Paper, card and tags lie on this part while a 5.55 mm round punch cuts through them, 1,000 units a year for indoor use. It sits on a flat seat in an iron jaw, over a 12.00 mm bore that is 12 mm deep and in line with the punch; an M6 screw from the front clamps it 5.5 mm below the seat, and slugs must drop through the bore. Heights above the seat: the punch's tip, hollowed 0.64 mm deep, stops at 8.3 mm and its whole edge must have passed the cutting edge by then, while a fixed stripper plate hangs at 17.5 mm, and the part must come out forwards beneath it for sharpening. The seat's flat ends 10 mm behind the axis and the throat wall stands at 31 mm; loads are 600 N in use and 2 kN in abuse.

One solid piece of O1 tool steel serves as both table and cutting die. It is turned from bar, hardened and ground, with hole and shank ground in one holding so that they share an axis.

The top stands 9.5 mm above the seat, which gives the punch 1.2 mm of entry. The hole is 5.60 mm, 0.05 mm over the punch. Its land is only 2 mm deep, then it opens to 6.6 mm so that slugs fall freely.

The 11.995 mm shank is 7.5 mm long. Lifting it out brings the top to 17 mm, 0.5 mm under the stripper.

A 19 mm hub fits the seat's flat and spreads 2 kN at about 12 MPa. Above it the table widens to 43 mm, 3 mm thick, to support the work. A small undercut at the shank's root lets the grinding wheel run out and the hub sit flat.

CAD program (CadQuery, mm):

```python
"""Die table."""

import cadquery as cq

SEAT_FIT = 0.005
LEAD_IN = 0.5
UNDERCUT_R = 0.5  # grinding relief at a shoulder
STEM_D = 12
DIE_SEAT = 22
HOLE_D = 5.6
TABLE_D, TABLE_T, TABLE_TOP = 43, 3, 31.5
DIE_H = TABLE_TOP - DIE_SEAT
DIE_HUB_D, DIE_HUB_ROOT, DIE_SHANK_L = 19, 1, 7.5  # the die lifts out under the stripper and the raised punch
DIE_LAND = 2
DIE_RELIEF = 6.6

shank = (STEM_D - SEAT_FIT) / 2
die = (
    cq.Workplane("XZ")
    .moveTo(DIE_RELIEF / 2, -DIE_SHANK_L)
    .lineTo(shank - LEAD_IN, -DIE_SHANK_L)
    .lineTo(shank, -DIE_SHANK_L + LEAD_IN)
    .lineTo(shank, -2 * UNDERCUT_R)
    .threePointArc((shank - UNDERCUT_R, -UNDERCUT_R), (shank, 0))
    .lineTo(DIE_HUB_D / 2, 0)
    .lineTo(DIE_HUB_D / 2, DIE_H - TABLE_T - DIE_HUB_ROOT)
    .tangentArcPoint((DIE_HUB_ROOT, DIE_HUB_ROOT), relative=True)
    .lineTo(TABLE_D / 2 - LEAD_IN, DIE_H - TABLE_T)
    .lineTo(TABLE_D / 2, DIE_H - TABLE_T + LEAD_IN)
    .lineTo(TABLE_D / 2, DIE_H - LEAD_IN)
    .lineTo(TABLE_D / 2 - LEAD_IN, DIE_H)
    .lineTo(HOLE_D / 2, DIE_H)
    .lineTo(HOLE_D / 2, DIE_H - DIE_LAND)
    .lineTo(DIE_RELIEF / 2, DIE_H - DIE_LAND)
    .close()
    .revolve(360, (0, 0, 0), (0, 1, 0))
)

result = die
```
